A motor's holding brake grips a thin disc, and this part passes the disc's torque to the shaft. Positions run rearward from a shoulder on the shaft.

- Shaft seat: 35 mm across, with a retaining ring 22 behind the shoulder.
- Key: 10 wide, top 20.5 from the axis, straight flanks 10 long.
- Disc: 3 thick, working between 7.9 and 10.9. It must slide freely along the axis and turn with the shaft.
- The disc arrives from the rear, out of sight, at any angle and up to 1 mm off centre. On its way it passes over a bearing 62 across.
- Fixed brake parts surround the space with a bore of 76.
- Torque: 51 N m, both ways.
- Surroundings: dry lining dust, about 115 °C.
- Quantity: 3,000 a year.

The disc must clear a 62 mm bearing and still engage here, so the spline is large: 34 teeth of module 2, with a root of 63 and a tip of 72. That leaves 2 mm to the fixed parts. At the pitch radius of 34 the load is 51 / 0.034 = 1,500 N, shared among the teeth.

The disc comes on blind, so a vee 2.7 deep in each gap points the teeth. This alone doesn't mesh them at every angle: the points keep a land of up to 0.9, and the disc's teeth are square-ended and 2.7 wide, so over 3.6 of each 6.3 mm of pitch they land flat on the hub's and stop. The shaft must therefore be turned slowly by its front end, by up to one tooth or 10.6°, while the disc is pressed on lightly, until it drops in. Until then the brake stands 7 mm short of its place, and its bolts must not draw it home. The tips are chamfered by 2, more than the 1 mm the disc may be off centre. The teeth are 15 wide and full up to 12.3, which is 1.4 beyond the disc.

A boss of 52 carries on to 22, where the retaining ring holds it. The key bears with 51 / 0.0175 = 2,900 N on about 3 x 10 mm, or 97 MPa, which C45 takes without hardening. The hub is turned from a slug, the keyway broached, the spline hobbed and the vees milled with a pointed 90° cutter.

The part in CadQuery (millimetres):

```python
"""Brake hub."""

from math import acos, cos, degrees, radians, sin, tan
import cadquery as cq

LEAD_IN = 0.5
HUB_KEY = (10, 8, 20)
KEY_DEPTH = 5
HUB_SEAT_D = 35
MODULE = 2
SPLINE_TEETH = 34
SPLINE_W = 15
HUB_L = 22
HUB_BOSS_D = 52
SPLINE_LEAD, POINT_DEPTH = 2, 2.7


def polar(r, angle):
    return r * cos(radians(angle)), r * sin(radians(angle))


def half_section(points):
    """A section in r and z to revolve."""
    return cq.Workplane("XZ").polyline(points).close()


HUB_KEYWAY = HUB_SEAT_D / 2 + HUB_KEY[1] - KEY_DEPTH + 0.3


def spline_outline(root, tip, thicker):
    """Involute teeth between two radii, so much thicker than standard on the pitch circle."""
    pitch = MODULE * SPLINE_TEETH / 2
    base, involute = pitch * cos(radians(20)), lambda a: tan(a) - a
    half = lambda r: 90 / SPLINE_TEETH + degrees(thicker / 2 / pitch + involute(radians(20)) - involute(acos(min(base / r, 1))))
    middle, step = (root + tip) / 2, 360 / SPLINE_TEETH
    outline = cq.Workplane("XY").moveTo(*polar(root, -half(root)))
    for a in (step * k for k in range(SPLINE_TEETH)):
        outline = (
            outline.threePointArc(polar(middle, a - half(middle)), polar(tip, a - half(tip)))
            .lineTo(*polar(tip, a + half(tip)))
            .threePointArc(polar(middle, a + half(middle)), polar(root, a + half(root)))
            .lineTo(*polar(root, a + step - half(root)))
        )
    return outline.close()


HUB_TIP_D, HUB_BORE = MODULE * (SPLINE_TEETH + 2), HUB_SEAT_D + 0.02
HUB_ROOT_D = HUB_TIP_D - 4.5 * MODULE


def make_brake_hub():
    # one in each gap points the teeth, to lead the disc in
    vee = (
        cq.Workplane("YZ")
        .polyline([(0, -POINT_DEPTH), (POINT_DEPTH, 0), (-POINT_DEPTH, 0)])
        .close()
        .extrude(3 * MODULE)
        .union(half_section([(0, -POINT_DEPTH), (POINT_DEPTH, 0), (0, 0)]).revolve(360, (0, 0, 0), (0, 1, 0)))
    )
    vees = (
        cq.Workplane("XY", origin=(0, 0, SPLINE_W))
        .polarArray(HUB_ROOT_D / 2 + LEAD_IN, 180 / SPLINE_TEETH, 360, SPLINE_TEETH)
        .eachpoint(lambda loc: vee.val().moved(loc))
    )
    bore = half_section(
        [(0, 0), (HUB_BORE / 2 + LEAD_IN, 0), (HUB_BORE / 2, LEAD_IN), (HUB_BORE / 2, HUB_L), (0, HUB_L)]
    ).revolve(360, (0, 0, 0), (0, 1, 0))
    lead = half_section(
        [
            (HUB_TIP_D / 2 + 1, SPLINE_W - SPLINE_LEAD - 1),
            (HUB_TIP_D / 2 + 1, SPLINE_W + 1),
            (HUB_TIP_D / 2 - SPLINE_LEAD - 1, SPLINE_W + 1),
        ]
    ).revolve(360, (0, 0, 0), (0, 1, 0))
    return (
        spline_outline(HUB_ROOT_D / 2, HUB_TIP_D / 2, 0)
        .extrude(SPLINE_W)
        .union(cq.Workplane("XY").circle(HUB_BOSS_D / 2).extrude(HUB_L))
        .cut(bore)
        .cut(lead)
        .cut(vees)
        .cut(cq.Workplane("XY").box(HUB_KEYWAY, HUB_KEY[0], HUB_L, centered=(False, True, False)))
    )


result = make_brake_hub()
```
